Behind a robot toy's smoked visor, this piece makes the dark surround of two lit eyes and holds their light cups on the eye board. With z forward from the head's centre, the board's front face is at z 15.5; the cups are 10 x 15 mm with 3 mm corners at z 24.5, widen by 0.7 degrees toward the board, stand at x ±8.4 and end in brims of 12 x 17, 0.9 thick; the shell in front has an oval window of 41.8 x 35.6 in a wall from z 22.5 to 24.5, and through notches in it the outer frame's 4 mm posts reach back to z 20.5 at x ±23, ready for 2 x 10 mm screws driven from behind the board. No stray light may pass from eye to eye, the whole face must stay on when a child pulls at it, and 200,000 are needed a year.

Black ABS stops the light, and an injection mould parted behind the flange forms front and wells in one shot.

The front plate is 1.4 mm thick and fills the window with 0.1 mm of play. A flange 1.2 mm thick reaches 1.1 mm past the window's edge behind the shell, so the mask cannot come out forwards.

Each eye has a well of its own, which keeps the lights apart from the brims forward. It opens to 10.2 x 15.2 at the front and widens backward with the cup's own 0.7 degrees, so the gap stays even. The wells end at z 16.4, exactly a brim's thickness off the board, and trap the cups without glue.

The wells alone would let some light pass from eye to eye: they stop 0.9 mm short of the board, and the milky brims in that gap face each other across 4.8 mm of open space. So a rib 1 mm thick and 18 mm high stands between the wells, from the front plate back to the board at z 15.5. The brims are 17 mm high, so it reaches 0.5 mm past them at each end, and no straight line leads from one to the other. At x 1.2 to 2.2 it clears the brim, which begins at x 2.4, and the pins of the board's wire socket at x 0. Forward of the brim it joins the well's wall and makes it about 2.1 mm thick; a shallow sink mark may show there in front, behind the smoked visor, and is accepted.

At x ±23 a boss fills the space between board and post. The 10 mm screw passes 1 mm of board and 5 mm of mask and bites 4 mm in the frame's post. Two screws thus clamp board, mask, shell and frame together. Ribs 1.4 mm thick tie the bosses to the wells.

The model, in FreeCAD:

```python
"""Eye mask."""

import math

import FreeCAD as App
import Part
from FreeCAD import Vector

DRAFT = 0.7  # ribs and cores
PLAY, RUN = 0.1, 0.2  # clearance of moulded fits: on each side, and across
SHELL_CLEAR = 2.2
HEAD_WALL = 2
FACE = (25.6, -22.4, 22.6, 3.7, 2.9, 0)
FACE_Z = 24.5
RIB = 1.2
WINDOW_INSET = 4.7
EYE_W, EYE_H, EYE_R, EYE_X = 10, 15, 3, 8.4
DIFFUSER_BRIM = 0.9
FACE_POST_X, FACE_POST, FACE_POST_Z, MASK_BACK = 23, 4, 20.5, 15.5


def oval(z, half, low, high, n_low, n_high, mid, count=40):
    """A closed outline at height z, even about x = 0. Fullness 2 is an ellipse, 3 is full, 6 is nearly square."""
    points = []
    for k in range(count):
        t = 2 * math.pi * (k + count // 8 + 0.5) / count
        c, s = math.cos(t), math.sin(t)
        n, reach = (n_high, high - mid) if s > 0 else (n_low, mid - low)
        r = (abs(c) ** n + abs(s) ** n) ** (-1 / n)
        points.append(Vector(half * r * c, mid + reach * r * s, z))
    curve = Part.BSplineCurve()
    curve.interpolate(Points=points, PeriodicFlag=True, Parameters=[float(k) for k in range(count + 1)])
    return Part.Face(Part.Wire([curve.toShape()]))


def inset(outline, by):
    half, low, high, *rest = outline
    return (half - by, low + by, high - by, *rest)


def rectangle(x, z, grow, w, h):
    """A rectangle about (x, 0), moved out by grow on every side."""
    a, b = w / 2 + grow, h / 2 + grow
    corners = [Vector(x - a, -b, z), Vector(x + a, -b, z), Vector(x + a, b, z), Vector(x - a, b, z)]
    return Part.makePolygon(corners + corners[:1])


def rounded(x, z, grow, w, h, r):
    """A rectangle with round corners about (x, 0), moved out by grow on every side."""
    a, b, r = w / 2 + grow, h / 2 + grow, r + grow
    k = r * (1 - math.sqrt(0.5))

    def at(px, py):
        return Vector(x + px, py, z)

    return Part.Wire([
        Part.LineSegment(at(-a + r, -b), at(a - r, -b)).toShape(),
        Part.Arc(at(a - r, -b), at(a - k, -b + k), at(a, -b + r)).toShape(),
        Part.LineSegment(at(a, -b + r), at(a, b - r)).toShape(),
        Part.Arc(at(a, b - r), at(a - k, b - k), at(a - r, b)).toShape(),
        Part.LineSegment(at(a - r, b), at(-a + r, b)).toShape(),
        Part.Arc(at(-a + r, b), at(-a + k, b - k), at(-a, b - r)).toShape(),
        Part.LineSegment(at(-a, b - r), at(-a, -b + r)).toShape(),
        Part.Arc(at(-a, -b + r), at(-a + k, -b + k), at(-a + r, -b)).toShape(),
    ])


def slot(x, z, grow, between, h):
    """A slot along x about (x, 0), moved out by grow on every side."""
    c, r = between / 2, h / 2 + grow
    return Part.Wire([
        Part.LineSegment(Vector(x - c, -r, z), Vector(x + c, -r, z)).toShape(),
        Part.Arc(Vector(x + c, -r, z), Vector(x + c + r, 0, z), Vector(x + c, r, z)).toShape(),
        Part.LineSegment(Vector(x + c, r, z), Vector(x - c, r, z)).toShape(),
        Part.Arc(Vector(x - c, r, z), Vector(x - c - r, 0, z), Vector(x - c, -r, z)).toShape(),
    ])


def drafted(outline, x, z0, z1, *sizes):
    """A solid with the given outline at z0, that grows by its draft toward z1."""
    grow = abs(z1 - z0) * math.tan(math.radians(DRAFT))
    return Part.makeLoft([outline(x, z0, 0, *sizes), outline(x, z1, grow, *sizes)], True, True)


EYES = [-EYE_X, EYE_X]


def post_notches():
    """Room in the mask for the bezel's posts."""
    return [
        drafted(rectangle, x, FACE_POST_Z, FACE_POST_Z + 5, FACE_POST + 2, FACE_POST + 0.8)
        for x in (-FACE_POST_X - 0.9, FACE_POST_X + 0.9)
    ]


def make_eye_mask():
    back, brim = FACE_Z - HEAD_WALL, MASK_BACK + DIFFUSER_BRIM
    top = FACE_Z - 1
    mask = oval(back - RIB, *inset(FACE, WINDOW_INSET - 1.1)).extrude(Vector(0, 0, RIB))  # flange behind the shell's window
    mask = mask.fuse(oval(back - 0.5, *inset(FACE, WINDOW_INSET + PLAY)).extrude(Vector(0, 0, HEAD_WALL + 0.5)))
    mask = mask.cut(oval(back - 2, *inset(FACE, WINDOW_INSET + 1.5)).extrude(Vector(0, 0, 2 + HEAD_WALL - 1.4)))

    # two wells whose ends hold the diffusers' brims on the board, and ribs out to the screws
    ribs = [drafted(rounded, x, brim, top, EYE_W + 2 * RIB, EYE_H + 2 * RIB, EYE_R + RIB) for x in EYES]
    ribs += [drafted(rectangle, x, brim, top, 7.4, 1.4) for x in (-16.8, 16.8)]
    # a rib down to the board keeps the brims' light apart; it stands beside the pins of the board's socket
    ribs.append(drafted(rectangle, 1.7, MASK_BACK, top, 1, 18))
    ribs += [drafted(slot, x, MASK_BACK, top, 1.8, FACE_POST + 0.4) for x in (-FACE_POST_X + 0.9, FACE_POST_X - 0.9)]
    for rib in ribs:
        mask = mask.fuse(rib).removeSplitter()

    for notch in post_notches():
        mask = mask.cut(notch)
    for x in (-FACE_POST_X, FACE_POST_X):
        mask = mask.cut(Part.makeCylinder(SHELL_CLEAR / 2, FACE_POST_Z - MASK_BACK, Vector(x, 0, MASK_BACK)))
    for x in EYES:
        mask = mask.cut(drafted(rounded, x, FACE_Z, MASK_BACK, EYE_W + RUN, EYE_H + RUN, EYE_R + PLAY))
    return mask.removeSplitter()


result = make_eye_mask()
Part.show(result)
```
